A sliding van door rolls on one small wheel in a steel rail, and bare steel on steel would be loud. This part is the wheel's running surface.

- It sits on a 607 ball bearing: outer ring 19 mm across, 6 mm wide. The shields are 16.4 mm across and must stay free.
- The rail's floor is 13 mm below the bearing's centre.
- The supporting arm comes within 6.35 mm of one side of the bearing; fork tips leave 36 mm for the wheel's diameter.
- It carries 400 N, with 600 N as proof, for 1.5 million turns.
- It must not slip round the ring or work off sideways.
- Water, salt, -30 to +80 °C.
- 50,000 a year.

The floor's height makes the tyre 26 mm across, which leaves a 3.5 mm wall over the bearing. A ring pushed on could creep off sideways, so I mould PA6-GF30 directly round the bearing. It shrinks onto the outer ring as it cools, and lips lock it on both faces.

Each lip is 1.75 mm thick, which brings the tyre to 9.5 mm wide and still leaves 4.6 mm to the arm. The lips' opening is 17.6 mm. They cover 0.7 mm of the ring's face and leave 0.6 mm of bare steel outside the shield. The mould seals on that strip, which keeps plastic out of the bearing.

The tread is crowned by 0.1 mm, so the load stays near the middle if the wheel leans a little in the rail. The mould parts at the crown. The edges have a 1 mm radius.

The model, in OpenSCAD:

```openscad
// Tyre. Its lips reach over both faces of the outer ring.

$fn = 96;

TYRE_D = 26;
TYRE_W = 9.5;
TYRE_CROWN = 0.1;
TYRE_EDGE = 1;
TYRE_BORE = 17.6;
BEARING_D = 19;
BEARING_W = 6;
BEARING_EDGE = 0.3;

r = TYRE_D / 2;
bore = TYRE_BORE / 2;
lip = (TYRE_W - BEARING_W) / 2;

// The crown is a shallow arc across the tread
crown_r = (pow(TYRE_W / 2, 2) + pow(TYRE_CROWN, 2)) / (2 * TYRE_CROWN);
crown_angle = asin(TYRE_W / 2 / crown_r);

module round_corners(radius) {
    offset(r = radius) offset(delta = -radius) children();
}

// The outer ring's envelope, with its rounded rims
module outer_ring_section() {
    round_corners(BEARING_EDGE)
        translate([-BEARING_D / 2, 0])
            square([BEARING_D, BEARING_W]);
}

module section() {
    crown = [
        for (t = [-1 : 1/8 : 1])
            [r - crown_r * (1 - cos(t * crown_angle)),
             BEARING_W / 2 + crown_r * sin(t * crown_angle)]
    ];
    round_corners(TYRE_EDGE)
        polygon(concat(crown, [[bore, BEARING_W + lip], [bore, -lip]]));
}

module tyre() {
    rotate_extrude()
        difference() {
            section();
            outer_ring_section();
        }
}

tyre();
```
